Two of these plates, joined by their axles, carry the front wheels of a robot's track and swing up 16 degrees about a fixed pin. With that pin at (0, 0), x forward and z up, each plate holds:

- a flanged plain bush, 44 mm outside, at (0, 0)
- the lower wheel's 17 mm axle at (114.5, -94)
- the upper axle's slider, 24 mm high and 28 long, at (222, 26.5); it moves 16 back and 10 forward on a line rising 18 degrees forward
- a 10 mm spring pin at (102, 64)
- a 14 mm tension post at (35.6, -34.1); the head and lock nut of its M10 screw stand behind it, where a spanner must reach them

Hanging free, the plate rests on a 24 mm post at (-22.8, 70.5).

Per plate the spring pin brings 1540 N, the tension post 3180 N, and the lower axle 930 N plus side load in turns. Track lugs pass 43 mm from the lower axle and 50 from the upper. The slider's two collars stand 8.6 mm apart, and the plate runs between them. Grit and water. 800 a year.

Between the slider's collars 8 mm of thickness leaves 0.6 mm of play, so I check the holes at that: 3180 N on 14 x 8 mm is 28 MPa, and 1540 N on 10 x 8 mm is 19 MPa. 6061 aluminium carries that. The plate is laser cut, then the bush seat and the holes for spring pin, lower axle and tension post are bored and the slider's slot is milled to size, because the taper and scatter of a laser cut through 8 mm could use up the 0.3 mm of play that slider, lower axle and tension post have. It is hard anodised because the slider rubs in it.

The slot is 59 x 24.3 mm. Round a 28 mm slider it gives 20 mm back and 11 forward. The plate ends 31 mm round the upper axle, which leaves 6 mm ahead of the slot. When the axle has moved back 16 mm, the lugs still pass 3 mm clear.

A hooked finger behind the post ends the droop. Turns bend the lower wheel's leg sideways, so it runs into the plate with a 30 mm radius. Two slots and a hole take out weight between the loaded points.

The part in FreeCAD (millimetres):

```python
"""Carrier plate. X points forward and Y up; the fixed pin is at CARRIER, (181, 179), not at the origin."""

import math
import FreeCAD as App
import Part
from FreeCAD import Vector


def step(start, length, angle):
    """The place that lies length away from start, angle degrees from +x."""
    return start[0] + length * math.cos(math.radians(angle)), start[1] + length * math.sin(math.radians(angle))


def heading(start, end):
    return math.degrees(math.atan2(end[1] - start[1], end[0] - start[0]))


PIVOT = (-276, 196)
LEVER_R = 60
LEVER_ANGLE = 68
LEVER_PIN = step(PIVOT, LEVER_R, LEVER_ANGLE)
LINK_T = 8
BUSH_40 = (40, 44, 52, 2, 14)
SHOCK_L = 125
PIN_HOLE = 10
POST_BAR = 24
CRADLE_R, FINGER_R = 14, 12  # radii of the droop finger's cradle and of its tip
CARRIER = (181, 179)
HORN = (283, 243)
LOWER = (295.5, 85)
RAISED = (403, 205.5)
TENSION_ANGLE = 18
SLIDE_ENDS = (-34, 25)
SLIDER_FLATS = 24
SLIDE_PLAY = 0.3
JACK_BACK = 196
JACK_PILOT = 14
JACK = step(RAISED, -JACK_BACK, TENSION_ANGLE)
ANCHORS = [step(LEVER_PIN, SHOCK_L, -1), step(HORN, -SHOCK_L, -3)]
B3203 = (17, 40, 17.5)


def runs(discs):
    """The straights that lead from each disc (x, y, r) to the next, anticlockwise, as (start, end, heading). A negative r is passed on its other side."""
    out = []
    for a, b in zip(discs, [*discs[1:], discs[0]]):
        way = heading(a, b) + math.degrees(math.asin((a[2] - b[2]) / math.dist(a[:2], b[:2])))
        out.append((step(a, a[2], way - 90), step(b, b[2], way - 90), way))
    return out


def wrap(*discs):
    """The outline that a taut band makes round the discs."""
    straights, edges = runs(discs), []
    for disc, (_, arrive, before), (leave, end, after) in zip(discs, [straights[-1], *straights], straights):
        turn = (after - before) % 360 if disc[2] > 0 else -((before - after) % 360)
        middle = step(disc, disc[2], before + turn / 2 - 90)
        edges.append(Part.Arc(Vector(*arrive, 0), Vector(*middle, 0), Vector(*leave, 0)).toShape())
        edges.append(Part.LineSegment(Vector(*leave, 0), Vector(*end, 0)).toShape())
    return Part.Face(Part.Wire(edges))


def finger(pivot, hub, post, way, bar=POST_BAR, cradle_r=CRADLE_R, tip_r=FINGER_R):
    """The outline of a finger that reaches from a hub and cradles a post; way is 1 if it lies anticlockwise of the post."""
    side = heading(pivot, post) + 90 * way
    cradle = step(post, bar / 2 - cradle_r, side)
    return wrap(*[(*pivot, hub), (*cradle, -cradle_r), (*step(cradle, cradle_r + tip_r + 1, side - 5 * way), tip_r)][::way])


def slot(centre, length, width, angle=0):
    """The outline of a round-ended slot of the given overall length."""
    reach = (length - width) / 2
    return wrap((*step(centre, -reach, angle), width / 2), (*step(centre, reach, angle), width / 2))


def rounded_rectangle(centre, length, width, r, angle):
    corners = []
    for along, across in ((-1, -1), (1, -1), (1, 1), (-1, 1)):
        side = step(centre, along * (length / 2 - r), angle)
        corners.append((*step(side, across * (width / 2 - r), angle + 90), r))
    return wrap(*corners)


up = Vector(0, 0, LINK_T)

plate = wrap((*CARRIER, 32), (195, 138, -8), (*JACK, 13), (238, 105, -30), (*LOWER, 30), (*RAISED, 31), (343, 213, -12), (*HORN, 13), (254, 222, -14)).extrude(up)  # notched for the spanner on the tension post's screw, and blended wide into the lower wheel's leg
plate = plate.fuse(finger(CARRIER, 26, ANCHORS[1], 1).extrude(up)).removeSplitter()  # droop stop

openings = [
    slot((273, 174), 98, 17),
    slot((333, 119), 36, 16, heading(LOWER, RAISED)),
    rounded_rectangle(step(RAISED, sum(SLIDE_ENDS) / 2, TENSION_ANGLE), SLIDE_ENDS[1] - SLIDE_ENDS[0], SLIDER_FLATS + SLIDE_PLAY, 8, TENSION_ANGLE),  # the raised axle slides here
]
for opening in openings:
    plate = plate.cut(opening.extrude(up))

for spot, d in ((CARRIER, BUSH_40[1]), (LOWER, B3203[0] + 0.3), (HORN, PIN_HOLE), (JACK, JACK_PILOT + 0.3), ((300, 211), 16)):
    plate = plate.cut(Part.makeCylinder(d / 2, LINK_T, Vector(*spot, 0)))

result = plate
Part.show(result)
```
